This part closes the back of a 25 mm gearbox and carries its motor. Datum: the motor's front face, z toward the gears, x and y from the axis.

- Motor: boss 6.6 mm across and 2.5 high; two M2.5 threads 17 mm apart on a line at 60° from x, for pan-head screws 3 mm long, which need 1.5 mm in the motor. Its 5.6 mm pinion is already fitted.
- Cup: its rim, 24.8 mm outside and 22.8 mm inside, lands at z = 4.3.
- Gear pins, 2.02 mm, at (5.70, ±3.04), end at z = 1.6 and need support there.
- On the pin at -3.04, a wheel 8.9 mm across turns from z = 3.3 to 4.3. On the other, a spacer ends at 2.8 and a like wheel turns from 5.05.
- Two M2 screws arrive at (0, ±9), end at z = 1, and pull the gearbox together.

The motor weighs 50 g and reacts with 19 mN m when stalled. Greased, indoors; 100,000 a year.

Pockets, bosses and a broken spigot at this volume call for a die casting, here in zinc. The motor register, pin holes and threads are then cut in one set-up.

The floor is 1.5 mm, which leaves half of each 3 mm motor screw for the motor's thread. A 6.7 mm bore centres the boss and lets the pinion through.

The pins locate the part on the gearbox. Their holes are reamed to 2.05 mm and stop at z = 1.3, so a pin never bottoms. The 22.7 mm spigot, 1 mm high, only guides the cup. It has 7 mm gaps where the wheels and the motor screws need room.

The first wheel reaches 10.9 mm from the axis, past the 10.5 mm inner wall. A 9.8 mm pocket round its pin clears it by 0.47 mm and leaves about 1.1 mm of outer wall. The bosses for the M2 threads rise to z = 4.9, which gives the screws about 3.6 mm of thread.

CAD program (CadQuery, mm):

```python
"""Adaptor. z = 0 is the gearbox's front face, so the motor's front face lies on z = -21; z runs toward the gears."""

import cadquery as cq
from math import acos, cos, degrees, radians, sin, tan

RUN = 0.03  # a running shaft is so much under its hole
LEAD = 0.3  # lead-in chamfer
SMALL_LEAD = 0.15
DRAFT = 1
CORE_DRAFT = 3
M2 = 2
MODULE = 0.38
MOTOR_TEETH = 12
PINION_TEETH = 10
WHEEL_TEETH = 22
FAST_GEAR, THIRD_GEAR, SLOW_GEAR = (1, 2.1), (1.4, 4.8), (2.2, 4.5)  # face widths of wheel and pinion; each pinion spans the next wheel
PIN_L = 18
PIN_Z = -1.4
PIN_HOLE = 2.05
END_PLAY = 0.3  # of each stack of gears, and of the output shaft
PASSING = 0.4  # between a wheel and what it must not touch
PIN_R = MODULE * (MOTOR_TEETH + WHEEL_TEETH) / 2
PIN_PITCH = MODULE * (PINION_TEETH + WHEEL_TEETH) / 2
PIN_ANGLE = 90 - degrees(acos(PIN_PITCH / 2 / PIN_R))
BOX_D, FRONT_L, CUP_L, ADAPTOR_L = 25, 4.5, 12.2, 4.3
BOX_L = FRONT_L + CUP_L + ADAPTOR_L
SPIGOT_D = 22.7
SPIGOT_H = 1
RING_BORE = 21
ADAPTOR_FLOOR = 1.5
FLOOR_R = 0.4
CROSS_WALL_T = 2
WHEEL_ROOM = 9.8
PIN_BOSS_D = 4.2
FRONT_BOSS_Z = -3.7
TIE_BOSS_Z = -16.1
PIN_PILOT, PIN_PILOT_L = 1.9, 0.6  # the pins stand between blind holes, with room for air under them
TIE_R = 9
MOTOR_SCREW_PITCH, MOTOR_SCREW_HOLE, MOTOR_SCREW_ROOM = 17, 2.8, 5.3
SPIGOT_GAP, REGISTER_D, REGISTER_LEAD = 7, 6.7, 0.5
REAM_STOCK = 0.3
BOSS_D = 6.6
MOTOR_ANGLE = 150  # the line of the motor's threads, from -y
PIN_A = (PIN_R * cos(radians(PIN_ANGLE)), -PIN_R * sin(radians(PIN_ANGLE)))
PIN_B = (PIN_A[0], -PIN_A[1])
TIES = [(0, TIE_R), (0, -TIE_R)]
MOTOR_CLOCK = MOTOR_ANGLE - 90
MOTOR_THREADS = [(MOTOR_SCREW_PITCH / 2, 0), (-MOTOR_SCREW_PITCH / 2, 0)]
MOTOR_SCREWS = [(x * cos(radians(MOTOR_CLOCK)), x * sin(radians(MOTOR_CLOCK))) for x, _ in MOTOR_THREADS]
CUP_REAR_Z = -FRONT_L - CUP_L
PIN_STOP_Z = PIN_Z - PIN_L - END_PLAY
GEAR_4_Z = FRONT_BOSS_Z - END_PLAY / 2 - sum(SLOW_GEAR)  # each compound gear by the back of its wheel
CROSS_WALL_Z = GEAR_4_Z - END_PLAY / 2
GEAR_3_Z = CROSS_WALL_Z - CROSS_WALL_T - PASSING - THIRD_GEAR[0]
GEAR_1_Z = GEAR_3_Z - END_PLAY / 3 - sum(FAST_GEAR)
BOSS_A_Z = GEAR_1_Z - END_PLAY / 3  # the adaptor's bosses for the pins
BOSS_B_Z = BOSS_A_Z - PASSING


def lean(height, angle=DRAFT):
    """What a drafted wall moves sideways over its height."""
    return abs(height) * tan(radians(angle))


def level(z):
    """A workplane across the axis at height z."""
    return cq.Workplane("XY", origin=(0, 0, z))


def lead_in(mouth, diameter, size=SMALL_LEAD, direction=(0, 0, -1)):
    """The chamfer at the mouth of a hole that goes in the given direction."""
    return cq.Solid.makeCone(diameter / 2 + size, diameter / 2, size, cq.Vector(*mouth), cq.Vector(*direction))


def plate_section(bore, floor, length, spigot=SPIGOT_D, height=SPIGOT_H, lead=LEAD):
    """A shallow dish with a spigot for the cup. Its outer face lies on z = 0, and it opens toward +z."""
    r, top = BOX_D / 2, length + height
    corners = [(bore / 2, 0), (r - lean(length) - SMALL_LEAD, 0), (r - lean(length), SMALL_LEAD), (r, length - SMALL_LEAD), (r - SMALL_LEAD, length),
               (spigot / 2, length), (spigot / 2 - lean(height), top - lead), (spigot / 2 - lead, top),
               (RING_BORE / 2 + lean(top - floor, CORE_DRAFT), top), (RING_BORE / 2, floor), (bore / 2 + lean(floor, CORE_DRAFT), floor)]
    return (
        cq.Sketch()
        .polygon(corners + corners[:1])
        .vertices(cq.selectors.NearestToPointSelector((RING_BORE / 2, floor, 0)))
        .fillet(FLOOR_R)
    )


def adaptor_casting():
    floor = ADAPTOR_FLOOR - BOX_L
    casting = (
        cq.Workplane("XZ", origin=(0, 0, -BOX_L))
        .placeSketch(plate_section(BOSS_D - REAM_STOCK, ADAPTOR_FLOOR, ADAPTOR_L))
        .revolve(360, (0, 0, 0), (0, 1, 0))
    )
    for angle in (-PIN_ANGLE, PIN_ANGLE, MOTOR_CLOCK, MOTOR_CLOCK + 180):  # the spigot is broken for the first two gears and the motor's screws
        casting = casting.cut(
            level(CUP_REAR_Z)
            .transformed(rotate=(0, 0, angle))
            .center(RING_BORE / 2, 0)
            .rect(4, SPIGOT_GAP)
            .extrude(SPIGOT_H, taper=-CORE_DRAFT)
        )
    casting = casting.cut(
        level(GEAR_1_Z - 2 * PASSING).pushPoints([PIN_A]).circle(WHEEL_ROOM / 2).extrude(ADAPTOR_L, taper=-2 * DRAFT)
    )
    for places, diameter, top in (([PIN_A], PIN_BOSS_D, BOSS_A_Z), ([PIN_B], PIN_BOSS_D, BOSS_B_Z), (TIES, PIN_BOSS_D + 2 * LEAD, TIE_BOSS_Z)):
        casting = casting.union(
            level(floor).pushPoints(places).circle(diameter / 2).extrude(top - floor, taper=CORE_DRAFT)
        )
    # clears the root of the motor's boss
    casting = casting.cut(lead_in((0, 0, -BOX_L), BOSS_D - REAM_STOCK, REGISTER_LEAD, (0, 0, 1)))
    reach = PIN_BOSS_D / 2 + LEAD
    root_a, root_b = [
        cq.selectors.BoxSelector((x - reach, y - reach, floor - RUN), (x + reach, y + reach, floor + RUN), boundingbox=True)
        for x, y in (PIN_A, PIN_B)
    ]
    casting = casting.edges(root_a + root_b).fillet(LEAD)
    return casting.cut(
        level(floor).pushPoints(MOTOR_SCREWS).circle(MOTOR_SCREW_ROOM / 2).extrude(ADAPTOR_L, taper=-2 * DRAFT)
    )


adaptor = adaptor_casting().cut(
    level(-BOX_L)
    .circle(REGISTER_D / 2)  # centres the motor's boss
    .pushPoints(MOTOR_SCREWS)
    .circle(MOTOR_SCREW_HOLE / 2)
    .pushPoints(TIES)
    .circle(M2 / 2)
    .extrude(ADAPTOR_L + SPIGOT_H)
)
pins = level(PIN_STOP_Z).pushPoints([PIN_A, PIN_B])
adaptor = adaptor.cut(pins.circle(PIN_HOLE / 2).extrude(ADAPTOR_L))
pilots = level(PIN_STOP_Z - PIN_PILOT_L).pushPoints([PIN_A, PIN_B])
adaptor = adaptor.cut(pilots.circle(PIN_PILOT / 2).extrude(PIN_PILOT_L))
for mouth in ((*PIN_A, BOSS_A_Z), (*PIN_B, BOSS_B_Z)):
    adaptor = adaptor.cut(lead_in(mouth, PIN_HOLE))
for x, y in TIES:
    adaptor = adaptor.cut(lead_in((x, y, TIE_BOSS_Z), M2, LEAD))

result = adaptor
```
